At the end of each front arm of a rover, a fork with the wheel turns about an upright kingpin. This part joins arm and pin. The vehicle is a one-off with two such arms. Datum: kingpin axis at mid-height; x along the arm towards the chassis.

- Fork: inner faces 64 mm apart. It turns from -20 to 95 degrees.
- Pin bearings: two flanged bushes, 20 mm outside, flanges 26 x 1.5 mm, with 0.1 mm of play at each end.
- On the wheel side a hub cap lies 15 mm from the axis.
- Arm: a 10 mm plate whose middle plane contains the axis. It ends at x = 16. Its holes take M6 screws at x = 33, z = ±20, and a 6 mm dowel at x = 45, z = 0.
- Loads: 864 N upward at 65 mm from the axis; a blow of 1,000 N square to the plate.

The block is a knuckle with a leaf that lies flat against the arm. Its height is what the fork leaves after two flanges and their play: 64 - 2 x 1.6 = 60.8 mm. One 20 mm bore runs right through, so both bushes line up.

A 13 mm radius leaves 3 mm of wall round the bushes, matches their flanges and passes the hub cap with 2 mm to spare.

The leaf is 8 mm thick and 52 mm long. A blow of 1,000 N at the pin bends it at the screws: 33 N m on a section weakened by two 6 mm threads is about 63 MPa. I mill it from 7075-T6, which leaves a wide margin for harder knocks and gives stronger threads than 6061.

The M6 threads go right through the leaf. Two 6 mm dowels at x = 45, z = ±20 press in here and slip into the arm, so they set the position and the angle. A single one at z = 0 does not hold the angle. The wheel's 864 N act 110 mm from it and turn the block with 95 N m. The two screws sit 23 mm from that point; with about 6 kN of preload each and a friction of 0.15 they hold only 42 N m. The joint would slip until the screws bear in the arm's 6.6 mm holes, and the wheel would lean by about 0.7 degrees. Of the two dowels, each carries about 2.4 kN, or 50 MPa on the leaf, and the screws only clamp. I ask the arm's designer for two 6.1 mm holes at x = 45, z = ±20 in place of the one at z = 0. Their play of 0.05 mm all round, 20 mm from the middle, lets the wheel lean by 0.14 degrees at most.

The part in FreeCAD (millimetres):

```python
"""Kingpin block."""

import FreeCAD as App
import Part
from FreeCAD import Vector

YP = Vector(0, 1, 0)
ZP = Vector(0, 0, 1)
ZN = Vector(0, 0, -1)
LEAD_IN = 0.4
TIGHT = 0.02
BUSH = (16, 20, 15, 26)
KNUCKLE_R = 13
DOWEL_D = 6
FLANGE_T, END_PLAY, LEAF_FILLET = 1.5, 0.1, 3
DOWEL_HOLE = DOWEL_D - TIGHT
ARM_T = 10
LEAF_L = 52
LEAF_SCREW = 33
LEAF_DOWEL = 45
C_GAP = 64
KING_SCREW_Z = 20
KING_DOWEL_Z = 20  # two dowels hold the block's angle against the wheel's load
KING_H = C_GAP - 2 * (FLANGE_T + END_PLAY)


def reamed(at, along, d, depth):
    hole = Part.makeCylinder(d / 2, depth, at, along)
    sink = Part.makeCone(d / 2 + LEAD_IN, d / 2, LEAD_IN, at, along)
    return hole.fuse(sink)


def tapped(at, along, d, depth):
    return Part.makeCylinder(d / 2, depth, at, along)


def leaf_holes(back, screws_z, dowels_z):
    t = back - ARM_T / 2
    return [
        *[tapped(Vector(LEAF_SCREW, ARM_T / 2, z), YP, 6, t) for z in screws_z],
        *[reamed(Vector(LEAF_DOWEL, ARM_T / 2, z), YP, DOWEL_HOLE, t) for z in dowels_z],
    ]


KING_BLOCK_HOLES = [
    reamed(Vector(0, 0, KING_H / 2), ZN, BUSH[1], KING_H),
    *leaf_holes(KNUCKLE_R, [-KING_SCREW_Z, KING_SCREW_Z], [-KING_DOWEL_Z, KING_DOWEL_Z]),
]
height = KING_H
back = KNUCKLE_R
holes = KING_BLOCK_HOLES

bottom = -height / 2
front = ARM_T / 2
r = LEAF_FILLET

profile = Part.Wire([
    Part.makeCircle(KNUCKLE_R, Vector(0, 0, bottom), ZP, 90, 360),
    Part.makeLine(Vector(KNUCKLE_R, 0, bottom), Vector(KNUCKLE_R, front - r, bottom)),
    Part.makeCircle(r, Vector(KNUCKLE_R + r, front - r, bottom), ZP, 90, 180),
    Part.makeLine(Vector(KNUCKLE_R + r, front, bottom), Vector(LEAF_L, front, bottom)),
    Part.makeLine(Vector(LEAF_L, front, bottom), Vector(LEAF_L, back - r, bottom)),
    Part.makeCircle(r, Vector(LEAF_L - r, back - r, bottom), ZP, 0, 90),
    Part.makeLine(Vector(LEAF_L - r, back, bottom), Vector(0, back, bottom)),
])
block = Part.Face(profile).extrude(Vector(0, 0, height))

result = block.cut(holes).removeSplitter()
Part.show(result)
```
